Pilots push and pull the battery plug of this quadcopter with up to 40 N, and none of that may reach the circuit boards. The fixed half is an XT30, 10.2 x 5.2 mm and 8 mm tall, with a finger groove 0.5 mm deep in each narrow side and solder cups below. It stands upright midway between two posts, 1.6 mm ahead of their line, with its foot 16 mm above the main deck. The posts are 3.5 mm thick, 20 mm apart and 20 mm high between two decks. The plug's head passes through the upper deck in an opening 10.5 x 5.5 mm, which then keeps it from sliding forward. A radio receiver, 11 x 18 mm and about 3 mm high, should lie behind the plug. The boards begin 2.5 mm behind the posts' line, and their top face lies 12.4 mm above the main deck; their sockets, which reach 15.3 mm, leave a strip 8.6 mm to each side of centre, ending 24.2 mm back. One per aircraft, 400 a year.

The part works as a strut between the decks. Pushing the plug loads two legs that stand on the main deck; pulling it presses the holder's top against the upper deck. Neither path touches a board.

The plug slides into a fork from the front, and ribs 1.4 mm high enter its finger grooves. On a pull they bear on about 4 mm², or 10 N/mm². The wall behind the plug, 1.1 x 5.2 mm, carries 20 N a side over some 6.5 mm to the legs on a push: 130 N mm, 26 N/mm². PETG bears about twice that, and it is tough enough for clips.

Clips bored 3.4 mm grip the posts. The legs are half sleeves, cut away where the boards come close. A shelf 13.2 mm wide runs back 23.6 mm for the receiver, inside the strip that the sockets leave.

It is printed solid with the legs up, so the wall's bending stress runs along the layers. The shelf needs supports, and the clips are drilled to size.

The model, in FreeCAD:

```python
"""Plug holder. A fork whose ribs take the XT30 by its finger grip, and a shelf for the receiver behind it.
It grips the two posts and stands between the decks.
The origin lies midway between the posts, 50 mm behind their line, on the underside of the 1.5 mm main deck; y runs aft, z up."""

import FreeCAD as App
import Part
from FreeCAD import Vector

SIDES = (1, -1)
PLATE_T = 1.5
FRONT_POST = (10, -50)
POST_D = 3.5
POST_L = 20
SLEEVE_R = 2.9
TOP_Z = PLATE_T + POST_L
STACK_Y = -34
XT_Y = -51.6
XT_W = 10.2
XT_T = 5.2
XT_PINS = 5
XT_Z = 17.5
XT_H = 8
XT_WAIST = (0.8, 1.6, 0.5)  # its finger grip: foot, height, depth
HOLDER_FLOOR, HOLDER_WALL, CLIP_BORE = 1.2, 1.2, 3.4
RX_Y = -33.8
RX_SIZE = (11, 18, 2.8)
SHELF_END = -26.4


def both(*places):
    """Places on the left side, and their twins on the right."""
    return [(s * p[0], *p[1:]) for p in places for s in SIDES]


def block(width, length, height, x, y, z):
    """A box centred on x that starts at y and z."""
    return Part.makeBox(width, length, height, Vector(x - width / 2, y, z))


foot, front, rear = XT_Z - HOLDER_FLOOR, XT_Y - XT_T / 2, XT_Y + XT_T / 2 + HOLDER_WALL
shelf = RX_SIZE[0] / 2 + 0.1
height = TOP_Z - foot
post_x, post_y = FRONT_POST

# bar across the posts, with round ends
low, high = post_y - SLEEVE_R, post_y + SLEEVE_R
bar = Part.Wire([
    Part.LineSegment(Vector(-post_x, low, foot), Vector(post_x, low, foot)).toShape(),
    Part.Arc(Vector(post_x, low, foot), Vector(post_x + SLEEVE_R, post_y, foot), Vector(post_x, high, foot)).toShape(),
    Part.LineSegment(Vector(post_x, high, foot), Vector(-post_x, high, foot)).toShape(),
    Part.Arc(Vector(-post_x, high, foot), Vector(-post_x - SLEEVE_R, post_y, foot), Vector(-post_x, low, foot)).toShape(),
])
holder = block(2 * (shelf + 1), SHELF_END - front, height, 0, front, foot)
holder = holder.fuse(Part.Face(bar).extrude(Vector(0, 0, height))).removeSplitter()

for x, y in both(FRONT_POST):  # clips, open to the rear
    holder = holder.cut(Part.makeCylinder(CLIP_BORE / 2, height, Vector(x, y, foot)))
    holder = holder.cut(block(2.2, SLEEVE_R, height, x, y, foot))
# way for the solder cups
holder = holder.cut(block(XT_PINS + 3.2, XT_T, height, 0, XT_Y + 1.6 - XT_T, foot))
# way for the receiver's aerial leads
holder = holder.cut(block(2 * shelf, RX_Y - RX_SIZE[1] / 2 - rear, height, 0, rear, foot))
holder = holder.removeSplitter()

# legs: half sleeves that clear the boards
legs = []
for (x, y), turn in zip(both(FRONT_POST), (-135, 135)):
    leg = Part.makeCylinder(SLEEVE_R, foot - PLATE_T, Vector(0, 0, 0), Vector(0, 0, 1), 180)
    leg = leg.cut(Part.makeCylinder(POST_D / 2 + 0.15, foot - PLATE_T))
    leg.rotate(Vector(0, 0, 0), Vector(0, 0, 1), turn)
    leg.translate(Vector(x, y, PLATE_T))
    legs.append(leg)
holder = holder.multiFuse(legs).removeSplitter()

# the fork, open to the front
fork = block(XT_W + 0.1, XT_T + 0.1, XT_H, 0, front, XT_Z)
rib_h = XT_WAIST[1] - 0.2
for x, z in both((XT_W / 2, XT_Z + XT_WAIST[0] + XT_WAIST[1] / 2)):
    fork = fork.cut(block(2 * XT_WAIST[2], XT_T + 0.1, rib_h, x, front, z - rib_h / 2))
holder = holder.cut(fork)

holder = holder.cut(block(2 * shelf, SHELF_END - rear, XT_H, 0, rear, XT_Z))
# notch for the receiver's wires
holder = holder.cut(block(4, 5, XT_H, -shelf, STACK_Y - 5 / 2, XT_Z + 1))

result = holder.removeSplitter()
Part.show(result)
```
